This beam closes one end of a drone's centre frame and carries a battery connector. Datum: its centre, x outward, y along, z up.

- Corner blocks face it at y ±160.5.
- Corner plates lie at z ±50. At each end, 8 mm dowels sit at x ±14.5, y 107.5 and 147.5.
- Inside each end, tapped bars 41 wide and 10 thick lie against top and bottom. M5 screws reach them from both sides at y ±127.5, z ±42.
- The connector takes M5 threads in the top at x ±9, y ±77. Its two terminals hang through at y ±21, 18 wide, from x −4 to −13. Their M8 screws, at heights up to z ±27, are turned from outside.
- A cover closes that access on M5 threads at y ±56, z ±34.

Leads leave by both ends. Flight bends the beam with 1.55 kN m, lower side pulled. We need 1000 a year, for outdoor use.

Bending and a cable duct in one piece call for a closed box. I use a 6061-T6 extrusion, 45 by 100 mm, with 3 mm flanges, where the bending and the dowels act, and 1.8 mm webs. That leaves 41.4 mm inside for the 41 mm bars.

The beam is sawn 319.4 mm long, 0.8 mm short of each block, so the dowels place it and the saw cut needn't be exact.

A 90 by 72 mm window with 12 mm corners, milled in the outer web, lets a driver reach all four terminal screws. Two slots, 26 by 13 mm, pass the terminals. The connector and cover threads are rivet nuts in 7 mm holes, since neither wall is thick enough to tap.

At the slots and window the top sees about 116 MPa, roughly half of yield. The lower flange is pulled, so I keep it free of holes between the corner plates. Anodising protects it outdoors.

The model, in FreeCAD:

```python
"""End beam."""

import FreeCAD as App
import Part
from FreeCAD import Vector

CLEAR = {3: 3.4, 4: 4.5, 5: 5.5, 6: 6.6, 8: 9, 10: 11}  # clearance holes
RAIL_W, RAIL_H, RAIL_R = 45, 100, 3
RAIL_FLANGE, RAIL_WEB, RAIL_INNER_R = 3, 1.8, 1.2
BEAM_END = 160.5
END_GAP = 0.8  # the dowels place rails and beams, and their sawn ends stand this far off the corner blocks
BEAM_CUT = BEAM_END - END_GAP
BAR_T = 10
BAR_HOLES, BAR_SETBACK = (29, 40), 33
BAR_Z = (RAIL_H - BAR_T) / 2 - RAIL_FLANGE
DOWEL_D = 8
RIVET_NUT_HOLE = 7
RIVET_NUT_ROWS = 18
WINDOW = (90, 72, 12)
HATCH_SCREWS = (112, 68)
CONNECTOR_SCREW_X = 77
POLE_X = 21
TAB = (16, 4)
TAB_Y = -5
TAB_NUT = (11, 4)
TAB_SLOT = (13, 26)
SIDES = (1, -1)


def rounded_box(x, y, z, r, axis, centre=Vector(0, 0, 0)):
    """Box about its centre, with the edges along the axis rounded."""
    box = Part.makeBox(x, y, z, centre - Vector(x, y, z) / 2)
    edges = [e for e in box.Edges if abs(e.tangentAt(e.FirstParameter).dot(axis)) > 0.99]
    return box.makeFillet(r, edges)


def rail_holes(end):
    """Dowel and screw holes of a rail or beam along y, wall by wall: (mouth, direction, diameter)."""
    centres = [(s * (end - BAR_SETBACK), up) for s in SIDES for up in SIDES]
    upright = [((a * BAR_HOLES[0] / 2, y + b * BAR_HOLES[1] / 2, up * RAIL_H / 2), (0, 0, -up), DOWEL_D) for y, up in centres for a in SIDES for b in SIDES]
    return upright + [((s * RAIL_W / 2, y, up * BAR_Z), (-s, 0, 0), CLEAR[5]) for y, up in centres for s in SIDES]


def rail_tube(end, holes):
    along = Vector(0, 1, 0)
    outside = rounded_box(RAIL_W, 2 * end, RAIL_H, RAIL_R, along)
    inside = rounded_box(RAIL_W - 2 * RAIL_WEB, 2 * end + 2, RAIL_H - 2 * RAIL_FLANGE, RAIL_INNER_R, along)
    bores = [Part.makeCylinder(d / 2, RAIL_FLANGE + 1, Vector(*mouth), Vector(*way)) for mouth, way, d in holes]
    return outside.cut(inside).cut(bores)


HATCH_PLACES = [(a * HATCH_SCREWS[0] / 2, b * HATCH_SCREWS[1] / 2) for a in SIDES for b in SIDES]
BEAM_HOLES = [  # none between the gussets in the lower flange, which is pulled in flight
    *rail_holes(BEAM_END),
    *[((a * RIVET_NUT_ROWS / 2, b * CONNECTOR_SCREW_X, RAIL_H / 2), (0, 0, -1), RIVET_NUT_HOLE) for a in SIDES for b in SIDES],
    *[((RAIL_W / 2, y, z), (-1, 0, 0), RIVET_NUT_HOLE) for y, z in HATCH_PLACES],
]
TAB_SLOT_Y = TAB_Y - (TAB[1] + TAB_NUT[1]) / 2


def tab_slot(y):
    """Slot along y through the upper flange."""
    r = TAB_SLOT[0] / 2
    h = TAB_SLOT[1] / 2 - r
    x, z = TAB_SLOT_Y, RAIL_H / 2
    a, b = Vector(x + r, y - h, z), Vector(x + r, y + h, z)
    c, d = Vector(x - r, y + h, z), Vector(x - r, y - h, z)
    outline = Part.Wire([
        Part.LineSegment(a, b).toShape(),
        Part.Arc(b, Vector(x, y + h + r, z), c).toShape(),
        Part.LineSegment(c, d).toShape(),
        Part.Arc(d, Vector(x, y - h - r, z), a).toShape(),
    ])
    return Part.Face(outline).extrude(Vector(0, 0, -RAIL_FLANGE - 1))


beam = rail_tube(BEAM_CUT, BEAM_HOLES)
beam = beam.cut([tab_slot(s * POLE_X) for s in SIDES])
window = rounded_box(2 * (RAIL_WEB + 1), *WINDOW, Vector(1, 0, 0), Vector(RAIL_W / 2, 0, 0))
beam = beam.cut(window)

result = beam
Part.show(result)
```
